- Carries a robot's shoulder drive in front of its lift carriage. Datum: shoulder axis, top face z = 0.
- Carriage: face 63.5 behind the axis, with a ledge at z = -37; M5 screws come forward at (±8, -7) and (±29.5, -30) in x, z.
- Drive, from above: drum Ø80; its Ø72 spigot reaches 8 deep, where the gear rings seat. A Ø50 spigot below centres it; a Ø50 motor ring follows, z -11.5 to -25.5.
- Six M3 bolts from below on Ø62, the first straight ahead; a Ø3 dowel 30° from it and a sensor lead at 150°, both on Ø62 and counted clockwise seen from above.
- Circuit board below: M2.5 posts at x = ±20, 22 behind the axis, and ±24.5, 42 behind.
- Housing: 82 wide; its 3 mm side walls rise to z = -7, from 12 ahead of the axis backward.
- Beyond 48 behind, only 72 of width is free.
- Load: 33 N m bending at the axis.
- 40 a year.

This piece is bracket, gear seat and motor housing at once, so it is milled from one block of 6061. Aluminium also draws heat from the motor ring.

The rim is 82 wide and 13 thick, to match drum and housing. Below it a pad 71 wide makes the total 25 mm, which holds all but the last 0.5 mm of the motor ring. A well Ø72.6 × 8 clears the drum's spigot; the Ø50 bore beneath does the centring.

Beside that bore two walls of 10.5 × 17 carry the bending: 33,000 / (2 × 10.5 × 17² / 6) = 33 MPa, far below yield.

Two lugs reach down to the carriage's ledge. They take the weight off the screws and put the lower M5 pair 23 mm under the upper one. The sides are cut back to 75.4 wide for the housing's walls. All M5 holes are tapped here, so the screws go in from the carriage's back.

CAD program (build123d, mm):

```python
"""Shelf. Drawn in its place on the robot: the brief's datum lies at (0, -95, 322), and ahead is -Y."""

import math
from typing import NamedTuple
from build123d import *

SHOULDER_Y = -95
PITCH = {2.5: 0.45, 3: 0.5, 4: 0.7, 5: 0.8, 6: 1, 8: 1.25}
CLEAR = {2.5: 2.9, 3: 3.4, 4: 4.5, 5: 5.5, 6: 6.6}
STANDOFF_THREAD = 6
LEAD_IN = 0.4  # chamfer at the mouth of a seat
PRINT_GAP = 0.3
BELT_R = 17
LIFT_AXIS_Y = -4
CARRIAGE_T = 12
CARRIAGE_LEDGE = 1.5
CARRIAGE_BACK = LIFT_AXIS_Y - BELT_R
CARRIAGE_FRONT = CARRIAGE_BACK - CARRIAGE_T
SIDE_Y = (-47, -3)
SHELF_W, SHELF_Z, SHELF_PAD, LUG_X, LUG_Z = 82, (309, 322), 297, (24, 35.5), 285
SHELF_SCREWS_HIGH, SHELF_SCREWS_LOW = [(-8, 315), (8, 315)], [(-29.5, 292), (29.5, 292)]
HOUSING_WALL = 3
CHEEK_FRONT = -107
CHEEK_HIGH = 315


class Drive(NamedTuple):
    """Sizes of the shoulder drive."""
    drum: float
    sunk: float  # how far the drum reaches into the shelf
    rings: float  # outside of clamp ring, ring gear and end shield
    bearing: tuple  # bore, outside and width of the crossed roller bearing
    race: float  # its rollers' circle
    lands: tuple  # the shoulders under its inner and its outer ring end at these diameters
    stop: tuple  # radius, diameter and length of the stop pin


SHOULDER_DRIVE = Drive(drum=80, sunk=8, rings=68, bearing=(30, 55, 10), race=42.1, lands=(36, 48), stop=(24.4, 6, 14))
DRUM_WALL = 2
DRUM_ROOM = 0.3
BOLT_EDGE = 3
BOLT_HOLE = CLEAR[3]
STACK_DOWEL_ANGLE = 30
STACK_DOWEL_HOLE = 3.2
READER_ANGLE = 150
STATOR_D = 50
DRIVER_HOLES = [(x, side * y) for x, y in ((-22, 20), (-42, 24.5)) for side in (-1, 1)]


def ring_of(circle, count, start=0):
    turns = [math.radians(start + 360 * k / count) for k in range(count)]
    return [(circle / 2 * math.cos(t), circle / 2 * math.sin(t)) for t in turns]


def facing(axis, sign):
    """Gives the function that turns points on a face into places whose z points out of it."""
    def places(level, points):
        way = [sign * (k == axis) for k in range(3)]
        return [Location(Plane((*p[:axis], level, *p[axis:]), z_dir=way)) for p in points]
    return places


right, left, back, front, up, down = (facing(axis, sign) for axis in range(3) for sign in (1, -1))
ORIGIN = [(0, 0)]
CUT = Mode.SUBTRACT


def block(x, y, z, mode=Mode.ADD):
    x, y, z = sorted(x), sorted(y), sorted(z)
    with Locations((x[0], y[0], z[0])):
        Box(x[1] - x[0], y[1] - y[0], z[1] - z[0], align=Align.MIN, mode=mode)


def drill(places, d, depth):
    with Locations(*places):
        Cylinder(d / 2, depth, align=(Align.CENTER, Align.CENTER, Align.MAX), mode=CUT)


def countersink(places, d, mouth):
    with Locations(*places):
        Cone(d / 2, mouth / 2, (mouth - d) / 2, align=(Align.CENTER, Align.CENTER, Align.MAX), mode=CUT)


def seat(places, d, depth):
    """A bore with a lead-in."""
    drill(places, d, depth)
    countersink(places, d, d + 2 * LEAD_IN)


def tap(places, size, depth):
    """A blind thread, drilled three pitches deeper."""
    drill(places, size, depth)
    drill(places, size - PITCH[size], depth + 3 * PITCH[size])


def on_bolt_circle(drive, count=6, start=0):
    return ring_of(drive.rings - 2 * BOLT_EDGE, count, start)


def stack_dowel(drive):
    return on_bolt_circle(drive, 1, STACK_DOWEL_ANGLE)


def reader_lead(drive):
    return on_bolt_circle(drive, 1, READER_ANGLE)


def nose(width, rear, z, mode=Mode.ADD):
    """Round about the shoulder's axis, and straight from there back to y = rear."""
    with BuildSketch(Plane.XY.offset(z[0])) as outline:
        with Locations((0, SHOULDER_Y)):
            Circle(width / 2)
            Rectangle(width, rear - SHOULDER_Y, align=(Align.CENTER, Align.MIN))
    extrude(outline.sketch, z[1] - z[0], mode=mode)


SHELF_BACK = CARRIAGE_FRONT + CARRIAGE_LEDGE
WELL_D, WELL_FLOOR = SHOULDER_DRIVE.rings + 2 * (DRUM_WALL + DRUM_ROOM), SHELF_Z[1] - SHOULDER_DRIVE.sunk  # for the drum's spigot


def on_shelf(points):
    """Places of the joint drive's own pattern, seen on the shelf."""
    return [(-y, SHOULDER_Y - x) for x, y in points]


def stack_holes(drive, level, depth, placed=list):
    """For a joint drive's bolts, its dowel and the lead of its output encoder."""
    drill(up(level, placed(on_bolt_circle(drive) + reader_lead(drive))), BOLT_HOLE, depth)
    drill(up(level, placed(stack_dowel(drive))), STACK_DOWEL_HOLE, depth)


with BuildPart() as shelf:
    nose(SHELF_W, SIDE_Y[0] - 0.5, SHELF_Z)
    nose(2 * LUG_X[1], SHELF_BACK, (SHELF_PAD, SHELF_Z[1]))
    for side in (-1, 1):
        block([side * x for x in LUG_X], (SIDE_Y[0], SHELF_BACK), (LUG_Z, SHELF_PAD))
        block((side * (SHELF_W / 2 - HOUSING_WALL - PRINT_GAP), side * SHELF_W), (CHEEK_FRONT - 6, SHELF_BACK), (SHELF_Z[0], CHEEK_HIGH), CUT)
    seat(up(SHELF_Z[1], on_shelf(ORIGIN)), WELL_D, SHOULDER_DRIVE.sunk)
    seat(up(WELL_FLOOR, on_shelf(ORIGIN)) + down(SHELF_PAD, on_shelf(ORIGIN)), STATOR_D, WELL_FLOOR - SHELF_PAD)
    stack_holes(SHOULDER_DRIVE, WELL_FLOOR, WELL_FLOOR - SHELF_PAD, on_shelf)
    tap(down(SHELF_PAD, on_shelf(DRIVER_HOLES)), 2.5, STANDOFF_THREAD + 1)
    tap(back(SHELF_BACK, SHELF_SCREWS_HIGH), 5, 12.5)
    drill(back(SHELF_BACK, SHELF_SCREWS_LOW), 5, SHELF_BACK - SIDE_Y[0])

result = shelf.part
```
